In the ratchet of a hand brace, two of these face each other, and either one alone must pass 25 N m from the housing to the spindle. Take the spindle axis as origin and x towards the crank arm: the pawl rocks on a 4 mm pin at x = 16.5, y = 6.8, in a slot 8.2 mm high that runs from x = 3.5 to 30.5 in a housing 23.5 mm wide. It drops into a tooth gap at 45 degrees, a 70 degree V cut 1.6 mm deep into a 19.8 mm circle with a 1.6 mm root radius. A coil spring 4.4 mm across, 12.4 mm long as fitted and centred on y = 0 at x = 24.7, pushes the tail outward against a cam, 10.3 mm in radius about the x axis, from x = 21.7 to 29.2. Turned either way, the cam brings a crest, 8 mm in radius, against one tail, which presses it in and lifts that pawl out of the teeth. It runs in grease and some sawdust; 20,000 a year.

All but the spring's pocket is one flat outline, so I press and sinter it in steel, drill the pocket, then harden and oil it. Its thickness of 7.9 mm leaves 0.3 mm in the slot. The outline is even about mid-thickness, so the same piece turned over serves the other side.

The drive flank's push acts about 8.6 mm from the spindle axis, so it is 25,000 / 8.6 = 2.9 kN. On the pin that is 2,900 / (4 × 7.9) = 92 MPa. The flank is set so that its push passes 0.5 to 1.5 mm on the spindle's side of the pin, which draws the nose deeper under load. The other flank lets the tooth lift the nose on the return stroke.

The nose radius is 1.35 mm, less than the gap's root, so it sits 1.49 mm deep without bottoming. The tail is crowned where it rubs the cam. A 4.8 mm pocket, 2.2 mm deep, keeps the spring in place.

The part in CadQuery (millimetres):

```python
"""Pawl."""

from math import cos, radians, sin, sqrt, tan
import cadquery as cq

DRILL_POINT = 118
BLOCK_W = 23.5
BLOCK_END = 21.5
PIVOT_X = 16.5
PIVOT_Y = 6.8
CAM_R = 10.3
PAWL_T, PAWL_EDGE_R = 7.9, 0.4
PAWL_BOSS_R, PAWL_HOLE_D, PAWL_NOSE_R, PAWL_BACKLASH, PAWL_CLEAR = 4.3, 4.1, 1.35, 0.3, 0.03
PAWL_GAP_AT = 45  # the tooth gap that each pawl stands in
CROWN_X, CROWN_R, TAIL_END, TAIL_INSIDE = 24.2, 6, 28.5, 4  # the tail
PAWL_SPRING_X, PAWL_POCKET_D, PAWL_POCKET_DEPTH = 24.7, 4.8, 2.2
ROOT_D = 16.6
GAP_ANGLE = 70
GAP_R = 1.6


def polar(r, angle, about=(0, 0)):
    return about[0] + r * cos(radians(angle)), about[1] + r * sin(radians(angle))


def point_length(d):
    return d / 2 / tan(radians(DRILL_POINT / 2))


def drilled(d, depth):
    """A blind hole along +y that ends in the drill's point."""
    return (
        cq.Workplane("XY")
        .polyline([(0, 0), (0, depth + point_length(d)), (d / 2, depth), (d / 2, 0)])
        .close()
        .revolve(360, (0, 0), (0, 1))
    )


GAP_CENTRE = ROOT_D / 2 + GAP_R


def gap_corners(angle, backlash=0.0, clear=0.0, length=4.5):
    """The V of the tooth gap at this angle: a point out along the driving flank, the apex, and a point out along the other flank."""
    apex = polar(GAP_CENTRE - GAP_R / sin(radians(GAP_ANGLE / 2)) + clear, angle)
    apex = polar(backlash / sin(radians(GAP_ANGLE)), angle - GAP_ANGLE / 2, apex)
    return polar(length, angle + GAP_ANGLE / 2, apex), apex, polar(length, angle - GAP_ANGLE / 2, apex)


side, crown_y = BLOCK_W / 2, sqrt(CAM_R**2 - (PAWL_T / 2) ** 2)


def crown(x):
    return x, crown_y - CROWN_R + sqrt(CROWN_R**2 - (x - CROWN_X) ** 2)


def pawl_outline():
    """The pawl on the +y side, where it sits in the body."""
    flank, nose, ramp = gap_corners(PAWL_GAP_AT, PAWL_BACKLASH, PAWL_CLEAR)
    return (
        cq.Workplane("XY", origin=(0, 0, -PAWL_T / 2))
        .moveTo(*crown(BLOCK_END + 0.5))
        .threePointArc(crown(CROWN_X), crown(TAIL_END))
        .polyline(
            [
                (TAIL_END, TAIL_INSIDE),
                (BLOCK_END, TAIL_INSIDE),
                (PIVOT_X + 2, PIVOT_Y - PAWL_BOSS_R),
                (PIVOT_X - 2, PIVOT_Y - PAWL_BOSS_R),
                ramp,
                nose,
                flank,
                (flank[0], side),
                (BLOCK_END - 1.7, side),
                (BLOCK_END - 1, crown(BLOCK_END + 0.5)[1]),
            ],
            includeCurrent=True,
        )
        .close()
    )


pawl = pawl_outline().extrude(PAWL_T)
pawl = (
    pawl.edges("|Z")
    .filter(lambda e: e.Center().x > PIVOT_X - 3 or e.Center().y > side - 1)
    .fillet(PAWL_EDGE_R)
)
pawl = pawl.edges("|Z").edges("<X").fillet(PAWL_NOSE_R)
pawl = pawl.faces(">Z").workplane(origin=(PIVOT_X, PIVOT_Y, 0)).hole(PAWL_HOLE_D)
pawl = pawl.cut(drilled(PAWL_POCKET_D, PAWL_POCKET_DEPTH).translate((PAWL_SPRING_X, TAIL_INSIDE, 0)))

result = pawl
```
